Please design the deck that carries six AA cells over a robot's computer. It should be see-through like the case round it. Origin: the computer's back face, under the middle of the battery holder; x rearward, z up, mm.

- Two brass spacers at (-21.1, 10) and (34, -15.5): shoulders at z 4.2, sleeves 3.6 across up to z 6.2, each with a screw head 6 across on top.
- Battery holder on top: 92 x 57, floor 1.6 thick, 2 x 6 tapping screws at (±30, ±20), locating holes 2.7 across at (0, ±12), holes 6.8 across over the two spacers' screw heads.
- Computer: x -46.6 to 39, y ±28. A card socket on it is 3.6 high, x -46 to -27, y -12 to 16.
- Main board: top at z -25.6, with a free 2.4 hole at (39.5, 30.5).

A thumb pushes a cell in with 30 N, anywhere on the holder. Volume: 5,000 a year.

Two spacers on a diagonal hold the deck but leave its other corners free to tip under a thumb. The shape is mostly about catching those corners.

Clear polycarbonate is tough and see-through, and one moulding can include all the supports. The plate is 80 x 54 and 2 thick, level with the sleeves, so the screws do not crush it. It passes 0.6 over the card socket.

Four bosses take the holder's screws. The front two run down to 0.2 above the computer and act as feet. At the rear corner an ear carries a leg past the computer's edge to 0.2 above the main board, with a peg in the free hole to keep it there. The leg is 29.6 long and 3.2 across at its thin end; pinned, it would buckle at about 130 N, against 30 N. The gaps keep the supports unloaded until someone pushes.

Two 2.4 pegs locate the holder, and 4.0 holes drop over the sleeves.

The part in CadQuery (millimetres):

```python
"""Battery deck. Screwed to the two spacers. When a cell is pressed in, the front bosses bear on the computer and the leg on the main board.

Here z = 0 is the plate's underside, 4.2 above the computer's back face; x and y are the brief's."""

import math
import cadquery as cq

caster_height = 20
pcb = 1.6
nylon_length = 25
pillar_length = 24
spacer_length = 4.2
line_z = caster_height
main_z = line_z + pcb + nylon_length
main_top = main_z + pcb
computer_z = main_top + pillar_length
deck_z = computer_z + pcb + spacer_length
deck_thickness = 2
box_draft = 0.6
computer_x = -77.6
computer_holes = [(25.5, 10), (80.6, -15.5)]
brass_pillars = [(computer_x + u, y) for u, y in computer_holes]
holder_x = -31
holder_floor = 1.6
cell_pitch = 15
holder_screws = [(u * 2 * cell_pitch, v * 20) for u in (-1, 1) for v in (-1, 1)]  # in the ridges between the cells
holder_pegs, holder_peg_d = [(0, -12), (0, 12)], 2.4


def slope(degrees):
    return math.tan(math.radians(degrees))


def turned(profile):
    """A solid of revolution about Z from its (r, z) corners."""
    return cq.Workplane("XZ").polyline(profile).close().revolve(360, (0, 0), (0, 1))


def post(x, y, d, z0, z1, draft=box_draft):
    """A round boss or core pin that is d across at z0 and narrows toward z1."""
    small = d / 2 - abs(z1 - z0) * slope(draft)
    return turned([(0, z0), (d / 2, z0), (small, z1), (0, z1)]).translate((x, y, 0))


deck_size, deck_r, deck_hole = (80, 54), 4, 4
deck_boss_d, deck_boss_length, deck_pilot, rest_gap = 4.4, 2.4, 1.7, 0.2
deck_leg = (8.5, 30.5)
leg_d = 3.8
leg_peg_d = 2
deck_holes = [(x - holder_x, y) for x, y in brass_pillars]

leg, foot = (deck_leg[0] - holder_x, deck_leg[1]), main_top + rest_gap - deck_z
peg, top = holder_peg_d / 2, deck_thickness + holder_floor - 0.2

plate_top = cq.Workplane("XY", origin=(0, 0, deck_thickness))
outline = cq.Sketch().rect(*deck_size).vertices().fillet(deck_r)
part = plate_top.placeSketch(outline).extrude(-deck_thickness, taper=2)
ear = (
    cq.Workplane("XY", origin=(0, 0, deck_thickness))
    .pushPoints([(leg[0] - 5, leg[1] - 7)])
    .slot2D(2 * math.hypot(5, 7) + 9, 9, math.degrees(math.atan2(7, 5)))
    .extrude(-deck_thickness, taper=2)
)
part = part.union(ear)

for x, y in holder_screws:
    part = part.union(post(x, y, deck_boss_d, 0, rest_gap - spacer_length if x < 0 else -deck_boss_length))
part = part.union(post(*leg, leg_d, 0, foot)).union(post(*leg, leg_peg_d, foot, foot - pcb - 0.4, 8))

holder_peg = turned([(0, deck_thickness), (peg, deck_thickness), (peg - 0.02, top - 0.4), (peg - 0.4, top), (0, top)])
for x, y in holder_pegs:
    part = part.union(holder_peg.translate((x, y, 0)))

part = (
    part.copyWorkplane(cq.Workplane("XY", origin=(0, 0, deck_thickness)))
    .pushPoints(holder_screws)
    .hole(deck_pilot)
    .pushPoints(deck_holes)
    .hole(deck_hole)
)

result = part
```
